Job: carry a leaning bobbin round a vertical post in a hand-cranked yarn winder. The arm's inner end is held in a plastic rotor; its outer end carries the bobbin's axle.

Datum: post axis, z = 0 at the rotor's foot, x toward the axle.
- Rotor: flange 23 mm across, z = 14 to 20, bored 6.15 mm for the post.
- Axle: leans 33 degrees toward the post going up. Its collar, 10 mm across, rests on the arm with the centre of its underside at x = 31.1, z = 36.1. Below the collar is a 5 mm neck to be riveted.
- Bobbin gear: underside parallel to the collar and 1.5 mm above the collar's underside.
- Fixed pinion on the post: radius 8.5 mm, z = 22.4 to 27.4.
- Housing top: z = 13.5.

A level 20 N push can act on the bobbin at z = 127. The angle sets a gear mesh, so it must repeat. 100,000 a year.

Stiffness and a repeatable angle matter most here, so the arm is a bent strip of S235 steel, 16 × 3 mm, made in a progressive die and zinc-plated. Beside the rotor the push has a lever of about 110 mm: 20 × 110 / 24 mm³ = 92 MPa, under half of yield.

The foot lies flat in the middle of the rotor's flange, with 1.5 mm of plastic above and below. Its 8.5 mm hole leaves a plastic sleeve 1.2 mm thick round the post's bore.

At x = 21 the strip turns straight up, which keeps it outside the fixed pinion. It then bends out along the 33 degree slope, parallel to the gear's underside, so the axle stands square on it. Both bends have an inside radius of 3 mm, one thickness, and are coined to hold the angle. The outer end is rounded about a 5.1 mm hole for the axle's neck.

CAD program (OpenSCAD, mm):

```openscad
// Orbit arm.

$fn = 96;

PILLAR_Z = 53.5;
HEAD_MODULE = 1;
Z_HOLDER = 52;
Z_FIXED = 15;
TILT = 33;
APEX_Z = 139;  // the bobbin's axis crosses the post's at this height; APEX_Z, PILLAR_Z and ROTOR_Z are measured from the table top
MESH_DROP = HEAD_MODULE * (Z_HOLDER + Z_FIXED * cos(TILT)) / 2 / sin(TILT);  // from the apex down to the head gears' pitch point
COLLAR_H = 1.5;
ROTOR_Z = PILLAR_Z + COLLAR_H;
ROTOR_TEETH_H = 14;
ROTOR_H = 20;
ARM_W = 16;
ARM_T = 3;
ARM_R = 3;
ARM_KNEE = 21;
ARM_HOLE = 8.5;
ARM_Z = (ROTOR_TEETH_H + ROTOR_H) / 2;
RIVET_D = 5;
HOLDER_FACE = 3.6;
HOLDER_DROP = MESH_DROP * cos(TILT) + HEAD_MODULE * Z_FIXED / 2 * sin(TILT) + HOLDER_FACE / 2;
EYE_DROP = HOLDER_DROP + COLLAR_H + ARM_T / 2;  // from the apex, along the bobbin's axis
AXLE_EYE = [EYE_DROP * sin(TILT), APEX_Z - ROTOR_Z - EYE_DROP * cos(TILT)];  // x and z, seen from the rotor
ARM_RISE = AXLE_EYE[1] - (AXLE_EYE[0] - ARM_KNEE) * tan(TILT) - ARM_Z;

BEND_R = ARM_R + ARM_T / 2;  // at mid-thickness
BEND_STEPS = 24;
eps = 0.01;

function arc(centre, r, from, to) = [
    for (i = [0 : BEND_STEPS])
        let (a = from + (to - from) * i / BEND_STEPS)
            centre + r * [cos(a), sin(a)]
];

// One face of the strip in x and z: side is 1 for the upper face, -1 for the lower
function strip_face(side) = concat(
    [[-ARM_W / 2 - eps, ARM_Z + side * ARM_T / 2]],
    arc([ARM_KNEE - BEND_R, ARM_Z + BEND_R], BEND_R - side * ARM_T / 2, -90, 0),
    arc([ARM_KNEE + BEND_R, ARM_Z + ARM_RISE - BEND_R * tan((90 - TILT) / 2)],
        BEND_R + side * ARM_T / 2, 180, 90 + TILT),
    [AXLE_EYE + (ARM_W / 2 + eps) * [cos(TILT), sin(TILT)]
        + side * ARM_T / 2 * [-sin(TILT), cos(TILT)]]
);

module strip() {
    upper = strip_face(1);
    lower = strip_face(-1);
    rotate([90, 0, 0])
        linear_extrude(ARM_W, center = true)
            polygon(concat(lower, [for (i = [len(upper) - 1 : -1 : 0]) upper[i]]));
}

// Drills an eye and rounds the strip's end about it, towards +x
module eye_cut(hole) {
    linear_extrude(2 * ARM_T, center = true) {
        circle(d = hole);
        difference() {
            translate([0, -ARM_W / 2 - eps])
                square([ARM_W / 2 + 2 * eps, ARM_W + 2 * eps]);
            circle(d = ARM_W);
        }
    }
}

module arm() {
    difference() {
        strip();
        translate([0, 0, ARM_Z])
            mirror([1, 0, 0])
                eye_cut(ARM_HOLE);
        translate([AXLE_EYE[0], 0, AXLE_EYE[1]])
            rotate([0, -TILT, 0])
                eye_cut(RIVET_D + 0.1);
    }
}

arm();
```
